This plate closes the back of a box pedestal under a robot arm. It stands between two side walls whose inner faces are 720 mm apart, on a floor plate and under a top plate 654 mm higher. Its rear face lies 520 mm behind the robot's vertical axis, because a cable duct takes the space behind it. The duct also cuts a notch 510 mm wide into the top plate, so the top meets this wall only over 105 mm at each end.

Air must pass between the inside of the box and the duct, at about half height. Count on 15 kN m of bending in the plane of the plate when the arm stops hard. Indoor use, painted. One for each pedestal, 300 a year.

A plain S235 plate, 720 × 654 × 25 mm, fills the opening and welds to the side walls along its full height. That matters here, because the top plate holds it only at its ends.

For the air I cut one round hole of 120 mm in the centre. It comes out of the same cut as the outline, and only its rear rim needs grinding afterwards. The middle is also where a hole weakens the plate least in bending: it takes (120 / 720)³, or 0.5%, off the section's stiffness. With 15 kN m the stress is 15,000,000 / (25 × 720² / 6) = 6.9 MPa, far below what the steel bears.

The thickness grows inward from the rear face, so the duct keeps its room. Most edges stay as cut, as side walls and duct keep hands off them. But the cabinet's 400 V cables rise in the duct, past the vent, and bend forward over the 510 mm of upper edge that the notch leaves free. Left sharp, these edges could chafe the cables through. So the vent's rear rim and both corners of that upper edge are rounded to 2 mm with a hand grinder, before the plate is painted. The 105 mm at each end stay square, for the weld to the top plate.

CAD program (build123d, mm):

```python
"""Pedestal rear, drawn lying flat about its middle: y points up in the pedestal, and z = 25 is the rear face."""

from build123d import *

PEDESTAL_HEIGHT = 750
CUT = Mode.SUBTRACT
TOP_THICK = 46
FLOOR_THICK = 50
WALL_THICK = 25
WALL_HEIGHT = PEDESTAL_HEIGHT - TOP_THICK - FLOOR_THICK
WALL_SIDE = 360
DUCT_SIDE = 255  # half the width of the notch in the top plate
EDGE_ROUND = 2  # where the duct's cables pass

with BuildPart() as rear:
    with BuildSketch():
        Rectangle(2 * DUCT_SIDE, WALL_HEIGHT)
        Circle(60, mode=CUT)  # vent
    extrude(amount=WALL_THICK)
    upper_edge = rear.edges().filter_by(Axis.X).group_by(Axis.Y)[-1]
    vent_rim = rear.edges().filter_by(GeomType.CIRCLE).group_by(Axis.Z)[-1]
    fillet(upper_edge + vent_rim, EDGE_ROUND)
    with GridLocations(WALL_SIDE + DUCT_SIDE, 0, 2, 1):  # the ends stay square, for the weld to the top plate
        Box(WALL_SIDE - DUCT_SIDE, WALL_HEIGHT, WALL_THICK, align=(Align.CENTER, Align.CENTER, Align.MIN))

result = rear.part
```
